A stepper motor's angle sensor reads a disc magnet, 6 mm across and 2.5 mm thick and magnetised across its diameter, which this part fixes to the rear end of the shaft. The shaft is of non-magnetic stainless steel 303, is 5 mm in diameter and stands 5 mm out of its bearing. The sensor's face is 3.5 mm beyond the shaft's end and wants a gap of 1 mm to the magnet. A housing bore of 13 mm surrounds the shaft behind the bearing. The part turns at up to 1,350 rpm, must keep the magnet central on the axis and must not disturb its field. There is no load beyond its own weight. One per motor, 2,000 motors a year.

Steel round the magnet would draw off the field that the sensor reads, so the carrier is brass. C360 is also quick to turn.

Resting the magnet on the shaft's end puts its face 2.5 mm out and leaves exactly the 1 mm gap. The carrier is therefore a stepped sleeve 6 mm long: a 5.03 mm bore grips 3.5 mm of shaft, and a 6.05 mm bore takes the magnet. Both are bonded, because a press fit could crack the brittle magnet.

Both bores are cut in one chucking, which keeps the magnet central. The outside is 8 mm, so the wall round the magnet is about 1 mm and there are 2.5 mm to the housing. The front end stays 1.5 mm clear of the bearing.

CAD program (build123d, mm):

```python
"""Magnet carrier. Z runs rearward along the shaft from the motor's front flange; the shaft ends at z = 51."""

import math
from build123d import *

EDGE = 0.3  # chamfer on the outer edge of the rear end
BOND = 0.03  # play of a seat that is bonded with retaining compound
SHAFT_D = 5
SHAFT_BACK = 51
CARRIER_D, CARRIER_FRONT, MAGNET_D, MAGNET_T = 8, 47.5, 6, 2.5
CARRIER_OUTSIDE = [(CARRIER_D / 2, CARRIER_FRONT), (CARRIER_D / 2, SHAFT_BACK + MAGNET_T, EDGE)]
CARRIER_INSIDE = [((SHAFT_D + BOND) / 2, CARRIER_FRONT), ((SHAFT_D + BOND) / 2, SHAFT_BACK), (MAGNET_D / 2 + 0.025, SHAFT_BACK), (MAGNET_D / 2 + 0.025, SHAFT_BACK + MAGNET_T)]


def chamfered(points):
    """A closed outline whose corners are cut back by their third number."""
    out = []
    for k, (a, b, *cut) in enumerate(points):
        for near in (points[k - 1], points[(k + 1) % len(points)]) if cut else ():
            share = cut[0] / math.dist((a, b), near[:2])
            out.append((a + (near[0] - a) * share, b + (near[1] - b) * share))
        if not cut:
            out.append((a, b))
    return out


def half_section(outside, inside=None):
    """The sketch of a round piece, to be revolved about Z."""
    inside = inside or [(0, outside[0][1]), (0, outside[-1][1])]
    with BuildSketch(Plane.XZ) as sketch:
        with BuildLine():
            Polyline(chamfered(outside + inside[::-1]), close=True)
        make_face()
    return sketch.sketch


outside = CARRIER_OUTSIDE
inside = CARRIER_INSIDE

with BuildPart() as body:
    revolve(half_section(outside, inside), Axis.Z)

result = body.part
```
